A thin splinter guard lies loose on a ledge in the inlet of a vacuum pump. Design the retainer that keeps it there, also when air rushes up through the pump.

- Guard: 252 mm across, about 0.15 kg with its rib. The rib stands on its upper face and ends 123 mm from the centre on two opposite sides; the retainer must not touch it.
- Groove in the inlet wall: 3.1 mm high, starting level with the guard's upper face. Its floor is 255.6 mm across, the wall above it 252.4 mm.
- The groove's top lies 5.8 mm below the inlet face, and nothing may stand above that face.
- The user takes the retainer out for service and puts it back, with pliers at most.
- Vacuum and process gas, 80 °C bake.
- Volume: 400 a year.

A groove with a narrower mouth suits a sprung ring, which needs no screws over the rotor. It is bent from 3 mm wire of 301 spring steel, which keeps its spring and withstands the process gas better than plain steel.

In place the wire's centre line has a radius of 126.3 mm. Its outer half lies in the groove, and its inner edge reaches 1.2 mm over the guard's rim. The hoop stays 1.8 mm clear of the rib's ends. The ring is bent a little wider than this, so that it presses outward.

The hoop covers 340°. Each end turns inward in a hook of 6 mm radius, which pliers can grip. The hooks reach in to 126.3 - 2 x 6 - 1.5 = 112.8 mm from the centre, past the rib's ends, and would touch the rib there. The user must therefore put the ring in with its gap about a quarter turn from the rib's ends. To leave the groove the ring must shrink by 1.6 mm on the radius, which brings the hooks 2π x 1.6 = 10 mm closer. There are 27 mm between them. Spread evenly round the hoop, that squeeze adds only 1.5 x (1/124.7 - 1/126.3) x 190,000 = 29 MPa in the wire.

The model, in FreeCAD:

```python
"""Guard ring."""

import math

import FreeCAD as App
import Part
from FreeCAD import Vector

RING_WIRE = 3
RING_R = 126.3
RING_ARC = 340
HOOK_R = 6
HOOK_TAIL = 3

Z = Vector(0, 0, 1)

# radial and tangential directions at the far end of the hoop
end = math.radians(RING_ARC)
radial = Vector(math.cos(end), math.sin(end), 0)
tangent = Vector(-math.sin(end), math.cos(end), 0)

tail_start = Vector(RING_R - 2 * HOOK_R, HOOK_TAIL, 0)
tail_end = radial * (RING_R - 2 * HOOK_R)

path = Part.Wire([
    Part.makeLine(tail_start, Vector(RING_R - 2 * HOOK_R, 0, 0)),
    Part.makeCircle(HOOK_R, Vector(RING_R - HOOK_R, 0, 0), Z, 180, 360),
    Part.makeCircle(RING_R, Vector(0, 0, 0), Z, 0, RING_ARC),
    Part.makeCircle(HOOK_R, radial * (RING_R - HOOK_R), Z, RING_ARC - 360, RING_ARC - 180),
    Part.makeLine(tail_end, tail_end - tangent * HOOK_TAIL),
])
profile = Part.Wire([Part.makeCircle(RING_WIRE / 2, tail_start, Vector(0, -1, 0))])
ring = path.makePipeShell([profile], True, False)

result = ring
Part.show(result)
```
